A welded pedestal carries a palletizing robot. Its four sides are horizontal bands, and this part closes each of the four corners between them.

- It stands on the floor plate and reaches the top flange, 965 mm higher.
- The ends of neighbouring bands face each other squarely across the corner, 140 mm apart. Measured from the floor plate, the bands lie at 0 to 140, 395 to 535 and 785 to 965 mm.
- Two ribs are welded upright to its back, with their outer faces 140 mm apart.
- It carries up to 14 kN of compression when the loaded arm reaches out over its corner.
- Its outer face is visible and painted; people brush past it.
- 200 are needed a year.

The neighbours set the outline: 965 mm tall, and 140 mm wide to fill the gap between the band ends. What remains is the thickness. In 6.35 mm S235 the section is 889 mm², so 14 kN gives only 16 MPa.

Buckling matters more. A bare strip of this size, 965 mm long and free at the sides, would give way at about 6.6 kN. The bands hold it, though, and the longest free stretch is 255 mm, where it would take about 95 kN even without the ribs. I therefore leave it flat, with no folds or holes.

It is laser cut, which gives straight edges for the long welds. The mill then breaks the edges of the outer face for the paint and for people's hands.

The model, in build123d:

```python
"""Corner post, drawn lying down: X runs up from the floor plate, and the outer face is at z = 0."""

from functools import cache
from build123d import *

T6 = 6.35
POST_LENGTH = 965
CHANNEL = 140


def block(x, y, z, mode=Mode.ADD):
    with Locations((sum(x) / 2, sum(y) / 2, sum(z) / 2)):
        Box(x[1] - x[0], y[1] - y[0], z[1] - z[0], mode=mode)


def strip(length, width, thick):
    """A plain plate from x = 0."""
    with BuildPart() as plate:
        block((0, length), (-width / 2, width / 2), (0, thick))
    return plate.part


@cache
def make_corner_post():
    return strip(POST_LENGTH, CHANNEL, T6)


result = make_corner_post()
```
